Please design the protective earth conductor for a vertical 400 A busway section. It carries 9 kA for 1 s when a fault reaches the housing.

Heights are from its lower tip. It is 520 mm long, and both ends must be 40 x 5 mm blades without through holes. A joint pack slides over each end and squeezes plates against both faces.

Three pairs of 12 mm thick supports close on its edges. The lowest pair, its top at 136 mm, leaves 35 x 5.4 mm and must carry the weight. The others, centred at 260 and 390 mm, leave 40.4 x 5.4 mm and must let the bar slide as it warms.

Two M6 screws, 20 mm apart across the width at 101 mm, clamp a bonding link to the rear face and a strap to the front.

We need 1,500 a year for indoor shafts, without large press tools.

Stock 40 x 5 mm drawn copper already has the blade's section, so small dies only have to notch, crop and coin it. The two screw holes are then drilled. Tin plating keeps copper oxide out of the pressed joints.

The bar hangs on its own shoulders. A notch 3 mm deep in each edge leaves 34 mm, which fits the lowest support's 35 mm opening. The notches are 12.3 mm long, so the 12 mm support has 0.3 mm of end float. Above them the edges are plain and slide in the upper supports.

The 6.6 mm holes set the smallest section: (40 − 2 × 6.6) × 5 = 134 mm². At 9 kA that is 67 A/mm², which warms the copper there by about 67² × 0.021 / 3.45 = 27 K in 1 s.

Each blade face has 90 coined dimples, 0.6 mm deep, which break the contact into many small lands at higher pressure. Chamfers of 1 mm on the tips lead the blades into the joint packs.

The model, in build123d:

```python
"""Earth bar."""

from build123d import *

FOOT_Z = 40  # the foot is a joint end like the head
PROFILE_LENGTH, WINDOW = 460, 56  # the covers leave a window for the joint pack at each end
COVER_Z = FOOT_Z + WINDOW
BAR_WIDTH = 40
BAR_THICK = 5
BAR_EDGE = 1
BAR_PROUD = 30
BAR_Z, BAR_LENGTH = FOOT_Z - BAR_PROUD, PROFILE_LENGTH + 2 * BAR_PROUD
LEAD_IN = 1
DIMPLE_D, DIMPLE_DEPTH, DIMPLE_PITCH, DIMPLE_COUNT, DIMPLE_CENTRE = 2.1, 0.6, (4.2, 4.6), (9, 10), 24.5
ANCHOR_COMB_Z = 140
COMB_THICK = 12
NOTCH_DEPTH, NOTCH_LENGTH, NOTCH_RADIUS = 3, COMB_THICK + 0.3, 0.5
NOTCH_TOP = ANCHOR_COMB_Z + COMB_THICK / 2 - BAR_Z
LINK_BAR_X = 10
EARTH_HOLE = 6.6
STRAP_WIDTH = 30
EARTH_Z = COVER_Z + STRAP_WIDTH / 2  # a spanner reaches the bar's screws through the lower window


def make_busbar():
    """40 x 5 hard-drawn bar, R300 to EN 13601; its unpierced blades go into the maker's one-bolt joint pack."""
    with BuildPart() as bar:
        with BuildSketch():
            RectangleRounded(BAR_WIDTH, BAR_THICK, BAR_EDGE)
        extrude(amount=BAR_LENGTH)
        with BuildSketch(Plane.XZ):  # the bar stands on the anchor combs by these notches
            with Locations((0, NOTCH_TOP)), GridLocations(BAR_WIDTH, 0, 2, 1):
                RectangleRounded(2 * NOTCH_DEPTH, NOTCH_LENGTH, NOTCH_RADIUS, align=(Align.CENTER, Align.MAX))
        extrude(amount=BAR_THICK, both=True, mode=Mode.SUBTRACT)
        with BuildSketch(Plane.YZ):
            with Locations((0, BAR_LENGTH / 2)), GridLocations(BAR_THICK, BAR_LENGTH, 2, 2):
                RegularPolygon(LEAD_IN, 4)
        extrude(amount=BAR_WIDTH, both=True, mode=Mode.SUBTRACT)
        blades = [Plane((0, side * BAR_THICK / 2, z), x_dir=(1, 0, 0), z_dir=(0, -side, 0))
                  for side in (-1, 1) for z in (DIMPLE_CENTRE, BAR_LENGTH - DIMPLE_CENTRE)]
        with Locations(*blades), GridLocations(*DIMPLE_PITCH, *DIMPLE_COUNT):  # coined dimples
            Cone(DIMPLE_D / 2, 0, DIMPLE_DEPTH, align=(Align.CENTER, Align.CENTER, Align.MIN), mode=Mode.SUBTRACT)
    return bar.part


with BuildPart() as bar:
    add(make_busbar())
    with Locations(Plane.XZ), Locations((0, EARTH_Z - BAR_Z)), GridLocations(2 * LINK_BAR_X, 0, 2, 1):
        Hole(EARTH_HOLE / 2)

result = bar.part
```
